Covers the electronics on the outside of an exoskeleton's left hip drive. Datum: the hip's axis and the drive's flat outer face; x to the rear, y up, z outward.

- Motor board: 44 × 76 mm, centred at (80, 85), top at z 3.6, with 10 mm free above it.
- Sensor board: x −7 to 44, 23 wide about y = 0, top at z 3.6, with 4 mm free above it.
- M3 threads, 5 mm deep from z 2, under holes in the boards at (98, 64), (62, 106) and (31, 0). The boards' other holes are already screwed down.
- A 2 mm raised area: a belt round circles (0, 0, r32), (44, −14, r10), (44, 20, r10), (36, 41, r12).
- A 56 mm square block from y 161 to 185, then a 56 mm round can, both centred at x 80 and 8 mm proud. Leads leave the can at y 197.
- A rubber cable sleeve at (107, 14), 12 wide and 13.5 high.
- The flat face ends at x 108.5.

Arms and bars brush past it. 100 a year.

For 100 a year of a shape that fits round so many neighbours, a mould doesn't pay. I print it in PA12 powder with 2 mm walls.

The main pod is 57 mm wide and 17 mm high, and leaves 11.4 mm over the motor board. From it a 26 mm wide duct runs up over block and can to y 213, past the lead opening. A lower arm, 11 mm high, reaches forward over the sensor board, and a shallow 20 mm disc in it marks the hip's axis. Outer edges are rounded 10 mm on the pod and 6 mm on the arm, so they slide past bars and sleeves.

The underside is cut 0.2 to 0.3 mm clear of the raised area, block and can. A notch closes over the cable sleeve.

Three pillars stand on the boards at their free holes. One M3 × 12 screw through each holds cover and board together. The two heads in the pod are sunk deep; the one in the thinner arm stands about 0.15 mm proud.

The model, in CadQuery:

```python
"""Hip cover left. Here z counts from the drive's middle plane: the flat outer face, z 0 in the brief, lies at z 20."""

import math
import cadquery as cq

CLEAR = {3: 3.4, 4: 4.5, 5: 5.5, 6: 6.6}

SCREW_X = 80
OUTER = 20
CHEEK = 22
CHEEK_R = 35
COLUMN_X = 110
HIP_TOP, HIP_BOARD, HIP_BACK = 161, (SCREW_X, 85), (36, 41)
BLOCK_W = 56
BLOCK_H = 24
CAN_D = 56
LEAD_WINDOW = 12
COVER_TOP, TAIL_TOP, COVER_WALL, TAIL_R = 37, 31, 2, 17
BOARD_T = 1.6
HIP_ENTRY = 14
BUS_Z = 27.5  # height of the cable under the cover
GROMMET_WIDTH, GROMMET_HEIGHT, GROMMET_LENGTH = 12, BUS_Z - OUTER, 6


def polar(radius, degrees, centre=(0, 0)):
    return centre[0] + radius * math.cos(math.radians(degrees)), centre[1] + radius * math.sin(math.radians(degrees))


def arcs_wire(arcs):
    """A closed run of arcs (start, middle, end), joined by straight lines, on the outer face."""
    profile = cq.Workplane("XY", origin=(0, 0, OUTER)).moveTo(*arcs[0][0]).threePointArc(*arcs[0][1:])
    for start, middle, end in arcs[1:]:
        profile = profile.lineTo(*start).threePointArc(middle, end)
    return profile.close()


def outline(corners):
    """A polygon of corners (x, y, radius)."""
    arcs = []
    for k, (x, y, radius) in enumerate(corners):
        here = cq.Vector(x, y)
        back, on = ((cq.Vector(*corners[i % len(corners)][:2]) - here).normalized() for i in (k - 1, k + 1))
        half = math.acos(back.dot(on)) / 2
        reach, rise = radius / math.tan(half), radius / math.sin(half) - radius
        points = (here + back * reach, here + (back + on).normalized() * rise, here + on * reach)
        arcs.append([(p.x, p.y) for p in points])
    return arcs_wire(arcs)


def heading(a, b):
    """Direction of the tangent from one circle (x, y, r) to the next, both on its left."""
    return math.degrees(math.atan2(b[1] - a[1], b[0] - a[0]) - math.asin((b[2] - a[2]) / math.dist(a[:2], b[:2])))


def band(circles):
    """A band laid anticlockwise round circles."""
    arcs = []
    for k, circle in enumerate(circles):
        arriving = heading(circles[k - 1], circle)
        turn = (heading(circle, circles[(k + 1) % len(circles)]) - arriving) % 360
        arcs.append([polar(circle[2], arriving - 90 + turn * part, circle) for part in (0, 0.5, 1)])
    return arcs_wire(arcs)


def cushion(profile, top, radius):
    """A slab whose upper edge is rounded."""
    return profile.extrude(top - OUTER).faces(">Z").edges().fillet(radius)


def posts(d, spots, z0, z1):
    return cq.Workplane("XY", origin=(0, 0, z0)).pushPoints(spots).circle(d / 2).extrude(z1 - z0)


def cheek_outline():
    return band([(0, 0, CHEEK_R - 3), (44, -14, 10), (44, 20, 10), (*HIP_BACK, 12)])


def cover_outline():
    left, right = SCREW_X - 13, SCREW_X + 13  # the duct that takes the motor's leads
    tip = HIP_TOP + BLOCK_H + LEAD_WINDOW + 16
    x0, x1 = HIP_BOARD[0] - 28.5, HIP_BOARD[0] + 28.5
    return outline([(x0, -24, 13), (x1, -24, 20), (x1, 142, 22), (right, 162, 14), (right, tip, 12.5), (left, tip, 12.5), (left, 162, 14), (x0, 142, 22)])


def tail_outline():
    return band([(0, 0, TAIL_R), (72, 0, TAIL_R - 1)])


COVER_SEAT = CHEEK + 7.5  # under the heads of the cover's screws
BOARD_TOP = CHEEK + BOARD_T

board_screws = [(HIP_BOARD[0] + 18, HIP_BOARD[1] - 21), (HIP_BOARD[0] - 18, HIP_BOARD[1] + 21)]
sensor_screws = [(31, 0)]
pillars = board_screws + sensor_screws

# shell
cover = cushion(cover_outline(), COVER_TOP, 10).union(cushion(tail_outline(), TAIL_TOP, 6))
cover = cover.cut(cushion(cover_outline().offset2D(-COVER_WALL), COVER_TOP - COVER_WALL, 8))
cover = cover.cut(cushion(tail_outline().offset2D(-COVER_WALL), TAIL_TOP - COVER_WALL, 4))

# room for the cheek, the motor's block and its can
cover = cover.cut(cheek_outline().offset2D(0.3).extrude(CHEEK + 0.2 - OUTER))
half = BLOCK_W / 2 + 0.3
cover = cover.cut(
    cq.Workplane("XY", origin=(SCREW_X, HIP_TOP + BLOCK_H / 2, 0))
    .box(2 * half, BLOCK_H + 0.6, half, centered=(True, True, False))
)
cover = cover.cut(
    cq.Workplane("XZ", origin=(SCREW_X, HIP_TOP + BLOCK_H, 0)).circle((CAN_D + 0.6) / 2).extrude(-100)
)

# screw pillars
cover = cover.union(posts(9, board_screws, BOARD_TOP, COVER_TOP - COVER_WALL / 2))
cover = cover.union(posts(8, sensor_screws, BOARD_TOP, TAIL_TOP - COVER_WALL / 2))
cover = cover.cut(posts(6.2, pillars, COVER_SEAT, COVER_TOP))
cover = cover.cut(posts(CLEAR[3], pillars, COVER_TOP - 16, COVER_TOP))

cover = cover.cut(posts(20, [(0, 0)], TAIL_TOP - 0.6, TAIL_TOP))  # marks the joint's axis

# the grommet's opening in the cover's wall
cover = cover.cut(
    cq.Workplane("XY", origin=(COLUMN_X - 3, HIP_ENTRY, BUS_Z - GROMMET_HEIGHT))
    .box(2 * GROMMET_LENGTH, GROMMET_WIDTH, GROMMET_HEIGHT + GROMMET_WIDTH / 2, centered=(True, True, False))
    .edges("|X and >Z")
    .fillet(GROMMET_WIDTH / 2 - 0.5)
)

result = cover
```
